The lifting arm of a rehabilitation machine has two side plates that turn with a cross axle. We need the piece that joins plates and axle. Positions are along the axle from the arm's middle.

- Plates: 8 mm thick, inner faces at 38 mm either side, each with a 32 mm bore and four countersunk M5 holes on a 47 mm circle, evenly spaced from 45 degrees off the cables' side.
- Axle: 24.98 mm diameter, with a 14 mm long flat at the middle, 11.5 mm from its centre and turned 45 degrees from the cables' side. It must not turn or creep in the arm.
- Load: up to 6.6 kN across the axle, shared by the plates.
- Three cables cross above the axle, centres 30 to 32 mm from its axis. Their 10 mm wide clips take M4 screws at -30.5, -7.5 and +26.5 mm.
- Quantity: 200 a year.

If the axle had to pass through a bore in each plate as well, three bores would have to line up. I let one part hold the axle: a 58 mm sleeve with a 25 mm bore, reamed in one pass. A 31.98 mm spigot at each end locates a plate. Each spigot carries about 3.3 kN over 32 x 7.5 mm, or 14 MPa, so 6061-T6 is ample and turns easily.

The body is 76 mm long and sets the distance between the plates. Each end has four M5 threads, 10 mm deep. A radial M8 thread takes a set screw onto the axle's flat.

For the cables I mill a flat 27 mm from the axis. It is 21 mm wide, so a 10 mm clip lies fully on it. Its three M4 holes end about 18 mm from the axis and stay clear of the bore.

The model, in FreeCAD:

```python
"""Pivot sleeve. Its spigots locate the arm plates, so that the axle passes one bore only. Its flat carries the clips of the cables that enter the arm."""

import math
import FreeCAD as App
import Part
from FreeCAD import Vector

AXLE_D = 25
SLEEVE_FLAT = 27
LOOPS = {"harness": (5, -1, 40, -20, 1, -1), "motor": (7, 1, 58, 4, -1, -1), "encoder": (5, 1, 72, 16, 1, 1)}  # cables over the axle: the first value is the diameter, the fourth the place along the axle (z), the last which way along it the clip's screw lies; the others are not used here
PLATE_IN = 38
PLATE_OUT = 46
SLEEVE_D = 58
SLEEVE_PCD = 47
SLEEVE_SPIGOT = 32


def polar(r, degrees, centre=(0, 0)):
    return (centre[0] + r * math.cos(math.radians(degrees)), centre[1] + r * math.sin(math.radians(degrees)))


PITCH = {3: 0.5, 4: 0.7, 5: 0.8, 6: 1, 8: 1.25, 10: 1.5, 12: 1.75}


def ring_of(pcd, count, start=0):
    return [polar(pcd / 2, start + k * 360 / count) for k in range(count)]


def turned(*profile):
    """A solid about z from its section (diameter, z)."""
    points = [Vector(d / 2, 0, z) for d, z in profile]
    face = Part.Face(Part.makePolygon(points + points[:1]))
    return face.revolve(Vector(0, 0, 0), Vector(0, 0, 1), 360)


def tapped(d, depth, point, normal):
    """A blind thread below a point of a face, with its core hole three pitches deeper."""
    core = round(round((d - PITCH[d]) * 20 + 0.01) / 20, 2)
    thread = Part.makeCylinder(d / 2, depth, point, -normal)
    return thread.fuse(Part.makeCylinder(core / 2, depth + 3 * PITCH[d], point, -normal)).removeSplitter()


def clip_screw(d):
    """From a cable's middle to the screw of its P-clip."""
    return d / 2 + 8


spigot = SLEEVE_SPIGOT - 0.02
end = [(SLEEVE_D, PLATE_IN - 0.5), (SLEEVE_D - 1, PLATE_IN), (spigot, PLATE_IN), (spigot, PLATE_OUT - 0.5), (spigot - 1, PLATE_OUT), (AXLE_D + 1, PLATE_OUT), (AXLE_D, PLATE_OUT - 0.5)]
sleeve = turned(*[(d, -z) for d, z in reversed(end)], *end)
for s in (-1, 1):
    for x, y in ring_of(SLEEVE_PCD, 4, 45):
        sleeve = sleeve.cut(tapped(5, 10, Vector(x, y, s * PLATE_IN), Vector(0, 0, s)))
sleeve = sleeve.cut(Part.makeCylinder(8 / 2, SLEEVE_D, Vector(0, 0, 0), Vector(1, 1, 0)))
sleeve = sleeve.cut(Part.makeBox(SLEEVE_D, SLEEVE_D, 2 * PLATE_OUT, Vector(-SLEEVE_D / 2, SLEEVE_FLAT, -PLATE_OUT)))
for d, _, _, x, _, hand in LOOPS.values():
    sleeve = sleeve.cut(tapped(4, 7, Vector(0, SLEEVE_FLAT, x + hand * clip_screw(d)), Vector(0, 1, 0)))

result = sleeve.removeSplitter()
Part.show(result)
```
